Job: close the suction chamber of a small robot and carry the fan housing above it. Heights run from the screw bosses' tops, z 0, at the chamber's centre; mm.

Below: the chamber opening is 42 x 97, corners R10, wall 3, rim at z -1.4 with a foam gasket on it. Bosses for 2.9 screws stand at (±29, ±38).

Above: the fan housing's flange, ⌀85 outside and ⌀78 inside, must rest at z 3.4, held by the same four screws. Its ring gasket is 2 thick and needs squeezing to 1.4.

Through the middle turns the impeller's inlet collar, ⌀28.6 at most, at 28,000 rpm; the impeller's flat underside, ⌀70, is at z 3.0. Air must not short-circuit round the collar.

A silicone tube, bore 2, takes the chamber's pressure at (0, -45.6), leaving upward. Gearboxes begin at y ±53.5, but an ear of each reaches in to (28, 47.5) and (-28, -47.5). Suction reaches 5,600 Pa; air is damp. Yearly need: 60,000.

5,600 Pa on 42 x 97 mm is only 23 N, so a 2 mm ABS plate is enough; sealing and centring set the shape. It is moulded, because pilots, spacers and hose barb then come in one shot.

A rim 2.9 mm deep on the underside drops into the chamber with 0.25 mm of play a side and places both cover and gasket. On top, a ring 77.7 mm across centres the housing in its 78 mm bore.

The plate's top is at z 2. Round each screw a post rises to z 3.4, where the housing seats. That fixes the gasket at 1.4 mm however hard the screws are driven.

The inlet hole is 29.4 mm, which leaves 0.4 mm round the collar: enough to run clear, and a narrow leak path. The impeller's underside clears the plate by 1 mm.

The barb for the pressure tube stands upright, in line with the mould's opening, so no slide is needed. Only its ridge is undercut, by 0.08 mm a side; its back slopes, so that it can be forced out of the steel while the ABS is warm.

The model, in build123d:

```python
"""Plenum cover. The brief's z 0 is at COVER_Z here, 27.4 mm up."""

import math
from build123d import *

WALL = 2
DRAFT = 1
CLEAR = 3.3
PLENUM, PLENUM_CORNER, PLENUM_WALL, PLENUM_TOP = (42, 97), 10, 3, 26
FOAM_FITTED = 1.4
COVER_Z = PLENUM_TOP + FOAM_FITTED
HOUSING_Z = COVER_Z + WALL + FOAM_FITTED
HOUSING_R = 39
FLANGE_R = 42.5
FAN_SCREWS = [(x, y) for x in (-29, 29) for y in (-38, 38)]
EAR_D = 8.4
EYE_D = 26
TAP_AT = (0, -45.6)
BARB_D, BARB_RIDGE, BARB_BORE, BARB_L = 2.8, 2.96, 1, 6  # for silicone tube 2 x 4


def pegs(places, d, root, end, draft=DRAFT):
    """Round bosses or core pins along z: d across at the free end, wider toward the root."""
    length, way = abs(end - root), math.copysign(1, end - root)
    planes = [Plane((x, y, root), z_dir=(0, 0, way)) for x, y, *_ in places]
    if not draft:
        return [Solid.make_cylinder(d / 2, length, p) for p in planes]
    return [Solid.make_cone(d / 2 + length * math.tan(math.radians(draft)), d / 2, length, p) for p in planes]


def pilots(places, d, mouth, floor, draft=0):
    """Round holes, d across at the mouth, with a lead-in."""
    lead_in = pegs(places, d - draft / 10, mouth, mouth + math.copysign(0.4, floor - mouth), 35)
    holes = pegs(places, d - 2 * abs(floor - mouth) * math.tan(math.radians(draft)), mouth, floor, draft)
    return [hole + cone for hole, cone in zip(holes, lead_in)]


def profile(*points, plane=Plane.XZ):
    """A section through (radius, height) points; a third number rounds that corner."""
    with BuildSketch() as section:
        Polygon(*[p[:2] for p in points], align=None)
        for x, y, *radius in points:
            if any(radius):
                fillet(section.vertices().sort_by_distance((x, y, 0))[0], radius[0])
    return plane * section.sketch


def turned(*points):
    return Solid.revolve(profile(*points).face(), 360, Axis.Z)


def rounded(size, corner, at, z, grow=0):
    with BuildSketch(Plane.XY.offset(z)) as outline:
        with Locations(at):
            RectangleRounded(size[0] + 2 * grow, size[1] + 2 * grow, corner + grow)
    return outline.sketch


def drawn(sketch, height, draft=DRAFT):
    """A level sketch drawn up or down by height; it narrows by the draft on its way."""
    face = sketch.face()
    face = face if face.normal_at().Z * height > 0 else -face
    return Solid.extrude_taper(face, (0, 0, height), draft) if draft else Solid.extrude(face, (0, 0, height))


def barb(plane, root=0):
    """A hose barb along the plane's z, on a stem that reaches root behind the plane."""
    r = BARB_D / 2
    return plane * turned((0, -root), (r + 0.05, -root), (r, BARB_L - 2.5), (BARB_RIDGE / 2, BARB_L - 2.3), (r - 0.1, BARB_L), (0, BARB_L))


def barb_bore(plane, behind):
    return Solid.make_cylinder(BARB_BORE / 2, BARB_L + behind, plane.offset(-behind))


def plenum(z, grow=0):
    return rounded(PLENUM, PLENUM_CORNER, (0, 0), z, grow)


top = COVER_Z + WALL
with BuildPart() as cover:
    with BuildSketch(Plane.XY.offset(COVER_Z)):
        add(plenum(0, PLENUM_WALL + 0.8))
        Circle(FLANGE_R)
        for x, y in FAN_SCREWS:
            SlotCenterPoint((0.85 * x, 0.85 * y), (x, y), EAR_D)
    extrude(amount=WALL)
    add(drawn(plenum(COVER_Z, -0.2), -2.9, 2) - drawn(plenum(COVER_Z, -1.4), -2.9, 0))  # pilots the cover and its gasket
    r = HOUSING_R - 0.15
    add(turned((r - 1.3, top), (r, top), (r, HOUSING_Z + 0.5), (r - 0.35, HOUSING_Z + 0.9), (r - 1.3, HOUSING_Z + 0.9)))  # pilots the housing
    add(pegs(FAN_SCREWS, 7, top, HOUSING_Z))
    add(pegs(FAN_SCREWS, CLEAR, COVER_Z, HOUSING_Z, 0), mode=Mode.SUBTRACT)
    add(pilots([(0, 0)], EYE_D + 3.4, top, COVER_Z), mode=Mode.SUBTRACT)
    tap = Plane((*TAP_AT, top))
    add(barb(tap))
    add(barb_bore(tap, WALL), mode=Mode.SUBTRACT)

result = cover.part
```
